- Joins servo and ball screw in each of a wafer inspection station's seven ball screw axes, and holds the screw's locating bearing. 175 a year.
- Datum: screw axis and motor face. The bed lies 22 mm below the axis; carriages pass 24 above.
- Servo: 40 square, spigot 30 × 2.5, two M4 on a 46 circle at 45°.
- Coupling: 19 across, 14 to 38 from the motor, tightened from above.
- Bearing: 8 × 22 × 11, at 47 to 58, held from the motor's side by an M24 × 1 ring.
- The ball nut, 22 across, stops on the far face, at 60. A 4 mm rod, 7 beside and 17 above the axis, enters that face by up to 16. It trips an M6 × 0.75 switch 5 behind the face.
- Thrust: 2.7 kN at most (0.96 N m, 2 mm lead, 90%).
- Room: 70 wide up to the axis, 56 above it.

Motor, coupling and bearing must share one axis, so a single block of 6061 aluminium carries them. It is milled, with the 30 mm register, the M24 × 1 thread and the 22 mm bearing seat cut in one holding.

The seat ends in a shoulder 2 mm thick. The thrust shears it over π × 22 × 2 = 138 mm², which gives 2,700 / 138 = 20 MPa.

The body is 44 mm square, which leaves 7 mm of wall beside the register. A foot 68 wide and 8 thick takes an M5 screw on each side, within the 70 mm of room. A 16 × 26 window in the top lets a key in to the coupling's screws.

The full thrust arises on the focus axis, the only one with a 2 mm lead. Two M5 screws, tightened to about 5 kN each, grip the bed with 2 × 5,000 × 0.15 = 1,500 N, which is 1,200 N short of 2,700, and with them alone the housing would slip in its 5.5 mm holes. So each foot also has a 4.8 mm pilot hole, 18 mm from its screw toward the far face. On the focus axis both are reamed to 5 mm, through into the bed, once the screw runs true, and each takes a 5 × 20 steel dowel. The two dowels press on the feet with 2,700 / (2 × 5 × 8) = 34 MPa, which 6061 bears easily. The bed there is a 14 mm wall of the microscope's stand, whose designer is asked to note the two holes as made at assembly. The other six axes have leads of 5 or 10 mm and push with 0.96 × 2π / 0.005 × 0.9 = 1,090 N at most, which the screws hold alone; their pilot holes stay empty.

The rod's way is 7 mm wide and 18 deep. It ends 2 mm short of the register, into which a deeper hole would break. Stepping one upper corner back by 10 × 11 keeps switch and lock nut within the outline, and leaves 1.3 mm of wall there.

The part in CadQuery (millimetres):

```python
"""Drive housing. Carries the servo and the screw's locating bearing; the window gives way to the coupling's clamp screws."""

import cadquery as cq

PITCH = {2.5: 0.45, 3: 0.5, 4: 0.7, 5: 0.8, 6: 1, 8: 1.25, 10: 1.5}
CLEARANCE = {3: 3.4, 4: 4.5, 5: 5.5, 6: 6.6, 8: 9, 10: 11}
BEARINGS = {"30/8": (8, 22, 11), 688: (8, 16, 5), 6801: (12, 21, 5)}
SERVO_PILOT = 30
SCREW_HEIGHT = 22
HOUSING_FOOT = 8
HOUSING_LENGTH = 60
HOUSING_WIDTH = 44
HOUSING_FEET = 68
BEARING_SEAT = (47, 58)
RING_THREAD = 24
RING_LENGTH = 6
DOG_AT = (7, 17)
DOG_HOLE = (7, 18)
LIMIT_BEHIND = 5
LIMIT_STEP = (-12, 11)
LIMIT_BARREL = (6, 22.5, 16.5)

PEDESTAL_FOOT = [
    (HOUSING_FEET / 2, -SCREW_HEIGHT),
    (HOUSING_FEET / 2, HOUSING_FOOT - SCREW_HEIGHT),
    (HOUSING_WIDTH / 2, HOUSING_FOOT - SCREW_HEIGHT),
]
PEDESTAL = [
    *PEDESTAL_FOOT,
    (HOUSING_WIDTH / 2, SCREW_HEIGHT),
    (LIMIT_STEP[0], SCREW_HEIGHT),
    LIMIT_STEP,
    (-HOUSING_WIDTH / 2, LIMIT_STEP[1]),
    *[(-x, y) for x, y in reversed(PEDESTAL_FOOT)],
]


def bore(d, zs, at=(0, 0)):
    return cq.Workplane("XY", origin=(*at, zs[0])).circle(d / 2).extrude(zs[1] - zs[0])


housing = (
    cq.Workplane("XY")
    .polyline(PEDESTAL)
    .close()
    .extrude(HOUSING_LENGTH)
    .cut(bore(SERVO_PILOT, (0, BEARING_SEAT[0] - RING_LENGTH - 1)))
    .cut(bore(RING_THREAD, (0, BEARING_SEAT[0] + 3)))
    .cut(bore(BEARINGS["30/8"][1], BEARING_SEAT))
    .cut(bore(18, (BEARING_SEAT[1], HOUSING_LENGTH)))
)

window = (
    cq.Workplane("XZ")
    .center(0, 25)
    .rect(16, 26)
    .extrude(-SCREW_HEIGHT)
    .edges("|Y")
    .fillet(4.5)
)
housing = housing.cut(window)

housing = housing.cut(bore(DOG_HOLE[0], (HOUSING_LENGTH - DOG_HOLE[1], HOUSING_LENGTH), DOG_AT))

# The tapped hole of a limit switch, from its step to the dog's way.
limit_seat = (
    cq.Workplane("YZ", origin=(LIMIT_STEP[0], 0, 0))
    .center(DOG_AT[1], HOUSING_LENGTH - LIMIT_BEHIND)
    .circle(LIMIT_BARREL[0] / 2)
    .extrude(DOG_AT[0] - LIMIT_STEP[0])
)
housing = housing.cut(limit_seat)

# Tapped holes for the servo's M4x12 screws
servo_screws = (
    cq.Workplane("XY")
    .polarArray(46 / 2, 45, 360, 2)
    .circle(4 / 2)
    .extrude(12 - 5 + 3 * PITCH[4])
)
housing = housing.cut(servo_screws)

# Clearance holes for the M5 screws in the feet
housing_screws = (
    cq.Workplane("XZ", origin=(0, -SCREW_HEIGHT, 0))
    .pushPoints([(-28, HOUSING_LENGTH / 2), (28, HOUSING_LENGTH / 2)])
    .circle(CLEARANCE[5] / 2)
    .extrude(-HOUSING_FOOT)
)
housing = housing.cut(housing_screws)

# Pilot holes for the dowels in the feet; on the focus axis they are reamed to 5 together with the bed
housing_dowels = (
    cq.Workplane("XZ", origin=(0, -SCREW_HEIGHT, 0))
    .pushPoints([(-28, HOUSING_LENGTH / 2 + 18), (28, HOUSING_LENGTH / 2 + 18)])
    .circle(4.8 / 2)
    .extrude(-HOUSING_FOOT)
)
housing = housing.cut(housing_dowels)

result = housing
```
